In a spring-applied holding brake this is the moving plate. Springs press it on a friction disc; a magnet pulls it back 0.15 mm, or 0.35 when worn.

All positions are from the brake's axis. The magnet's poles are rings from 57 to 70 mm and from 90 to 112 mm in diameter. Six springs push with 450 N in all at radius 50.5, at 0, 60, 120 degrees and so on. The lining on the other side runs from 70 to 90 mm in diameter. Three fixed posts, 7.9 mm thick, stand at radius 49.5, at 30, 150 and 270 degrees. They guide the plate and take its torque, 7.2 N m, with no more than 0.15 degrees of play. Two 1.3 mm leads pass at 90 degrees, radius 54. The disc's hub, 54 mm across, turns in the middle. 5,000 a year.

This plate is both a friction face and part of the magnet's circuit, so it is mild steel S235, which carries flux well. It is blanked from 4 mm strip and ground flat on both sides to 3.8 mm.

Flux sets the thickness. Pulling 450 N through poles of about 1,300 and 2,500 mm2 takes 1.0 mWb. At 70 mm diameter the plate offers 2π x 35 x 3.8 = 836 mm2, so it carries 1.2 T and is not saturated.

At 110 mm outside and 57 mm inside, it covers the inner pole and all but the last millimetre of the outer one. Three open notches ride on the posts, each with about 50 N of side load. They are milled to 8.0 mm after blanking, because their width is the play: 0.1 mm at radius 49.5 is 0.12 degrees. A fourth notch, 6 mm wide, lets the leads through. Phosphate protects the faces.

CAD program (CadQuery, mm):

```python
"""Armature."""

import cadquery as cq

BRAKE_BORE = 57
ARMATURE_D = 110
ARMATURE_T = 3.8
SPACER_CIRCLE = 49.5
SPACER_ANGLES = (30, 150, 270)
SPACER_D = 7.9
GUIDE_W = SPACER_D + 0.1  # the armature's milled notches; they leave 0.12 degrees of play on the posts
LEAD_ANGLE = 90
LEAD_W = 6
LEAD_R = 52


def rim_notch(radius, width):
    """A notch along X with a round end about the radius."""
    return (
        cq.Workplane("XY")
        .center(radius + 10, 0)
        .slot2D(20 + width, width)
        .extrude(ARMATURE_T)
    )


armature = (
    cq.Workplane("XY")
    .circle(ARMATURE_D / 2)
    .circle(BRAKE_BORE / 2)
    .extrude(ARMATURE_T)
)
for angle in SPACER_ANGLES:
    armature = armature.cut(
        rim_notch(SPACER_CIRCLE, GUIDE_W).rotate((0, 0, 0), (0, 0, 1), angle)
    )
armature = armature.cut(
    rim_notch(LEAD_R - 1, LEAD_W).rotate((0, 0, 0), (0, 0, 1), LEAD_ANGLE)
)

result = armature
```
